A conveyor's two chains return above the trough's floor, and each needs a track under its rollers. Origin: tail (y), underside (z), centre (x).

- The chain's pitch line is level at z 82.5, climbs at 32° from a corner at y 275 (radius 120), and is level again at z 339.2 from y 686 (radius 100).
- Rollers are 15.9 in diameter, from x 97.8 to 105.2. The wall's inner face is at x 112.
- Lugs on the chain's inner side hang 9.1 mm below the pitch line and reach out to about x 97. Sideways drift is 1.5 mm.
- Tail wheel: axis y 53, z 51.2; 8 teeth, pitch radius 33.2, tip radius 37.
- Head wheel: axis y 1130 ± 15, z 298.1; tip radius 44.5.

The chain runs both ways. Jammed in reverse, it pulls up to 1200 N and presses 2 × 1200 × sin 16° = 660 N onto the upper bend. Wet chips fall past. 600 a year, a pair in each conveyor.

The chain's lugs pass beside this track, so it has to be narrow. Flat bar of 12 × 6 in S355 reaches from the wall to x 100. A 15 mm bar would end at x 97, where the lugs would strike it as soon as the chain drifted. The rollers still have about 5 mm of their width on the bar.

The bar is bent to the chain's path, with its upper face 8 mm below the pitch line, and welded to the wall by its edge. At the upper bend the 660 N spreads over some 50 mm of bar. Even with all of it at the free edge, the stress is 660 × 12 ÷ (50 × 6²/6) = 26 N/mm².

The tail wheel's eight teeth let the rollers sink to about 0.5 mm below the rail's top, and a square end would catch them. Both ends therefore dip at 10°, about 4 mm in all, and lead the rollers on in either direction. They stop about 6 mm from the wheels' teeth, with the head wheel at its nearest.

CAD program (CadQuery, mm):

```python
"""Return rail. Y and Z are the trough's; x 0 is the bar's own middle, which lies at x 106 on one side of the trough and at -106 on the other."""

from math import atan2, copysign, cos, degrees, pi, radians, sin, tan
import cadquery as cq

WALL = 3
TAIL_TOP = 135
HEAD_FLOOR = 240
TOP_BEND_Y, TOP_ANGLE = 260, 32
PITCH = 25.4
ROLLER = 15.88
HEAD_TEETH = 10
HEAD_R = PITCH / 2 / sin(pi / HEAD_TEETH)
RAIL = 6
INNER_RAIL = 12  # the bar's width, from the wall inward; the chain's lugs pass beside it
TAIL_GAP, HEAD_GAP = 38, 42  # from each sprocket's axis to the return rail
RAMP = 25
RAMP_ANGLE = 10
RIDE = ROLLER / 2 + 0.1
LOW_RUN = WALL + RAIL + RIDE
RETURN_RUN = 82.5  # the height of the lower level pitch line; the tail sprocket's polygon lets the chain down to 81.9
TAIL_Y = 53
HEAD_Y = 1130.3  # where new chains are taut
HEAD_Z = HEAD_FLOOR + LOW_RUN + HEAD_R
BEND_R, KNEE_R = 120, 100
TAKE_UP = 15  # each way


def step(point, heading, length):
    return (point[0] + length * cos(radians(heading)), point[1] + length * sin(radians(heading)))


def mitre(angle):
    """How far a corner of that angle shifts along its legs for each millimetre of offset."""
    return tan(radians(angle / 2))


def gooseneck(bend_y, low, angle, high, start, end):
    """A level, rising and level line, from the tail to the head."""
    return [(start, low), (bend_y, low), (bend_y + (high - low) / tan(radians(angle)), high), (end, high)]


def headings(points):
    return [degrees(atan2(b[1] - a[1], b[0] - a[0])) for a, b in zip(points, points[1:])]


def turned(before, after):
    return (after - before + 180) % 360 - 180


def beside(points, radii, gap):
    """The line with rounded corners that runs gap to the left of the given one."""
    ways = headings(points)
    turns = [0, *(turned(a, b) for a, b in zip(ways, ways[1:])), 0]
    moved = [step(p, way + 90 + turn / 2, gap / cos(radians(turn / 2))) for p, way, turn in zip(points, [ways[0], *ways], turns)]
    return moved, [r - gap if turn > 0 else r + gap for r, turn in zip(radii, turns[1:])]


def rounded(outline, points, radii):
    """Draws on from the first point to the last, with an arc at each corner."""
    ways = headings(points)
    for corner, radius, before, after in zip(points[1:], radii, ways, ways[1:]):
        turn = turned(before, after)
        leg = radius * mitre(abs(turn))
        middle = step(corner, before + turn / 2 + copysign(90, turn), radius / cos(radians(turn / 2)) - radius)
        outline = outline.lineTo(*step(corner, before, -leg)).threePointArc(middle, step(corner, after, leg))
    return outline.lineTo(*points[-1])


def strip(plane, points, radii, near, far):
    """Section of bent metal whose faces lie near and far to the left of a line with rounded corners."""
    (a, a_radii), (b, b_radii) = beside(points, radii, near), beside(points, radii, far)
    outline = rounded(cq.Workplane(plane).moveTo(*a[0]), a, a_radii)
    return rounded(outline.lineTo(*b[-1]), b[::-1], b_radii[::-1]).close()


def return_line(start, end):
    return gooseneck(TOP_BEND_Y + (TAIL_TOP - RETURN_RUN) * mitre(TOP_ANGLE), RETURN_RUN, TOP_ANGLE, HEAD_Z + HEAD_R, start, end)


def rail(points, radii, width):
    """Flat bar, rolled to the track and welded on edge to a wall in the welding fixture."""
    return strip("YZ", points, radii, -RAIL / 2, RAIL / 2).extrude(width / 2, both=True)


def ramped(points, radii, way):
    """A line with both ends turned up (1) or down (-1) to lead the rollers in, and its radii."""
    ways = headings(points)
    return [step(points[0], 180 + ways[0] - way * RAMP_ANGLE, RAMP), *points, step(points[-1], ways[-1] + way * RAMP_ANGLE, RAMP)], [BEND_R, *radii, BEND_R]


RETURN_RAIL = beside(*ramped(return_line(TAIL_Y + TAIL_GAP + RAMP, HEAD_Y - TAKE_UP - HEAD_GAP - RAMP), [BEND_R, KNEE_R], -1), -RIDE - RAIL / 2)

result = rail(*RETURN_RAIL, INNER_RAIL)
```
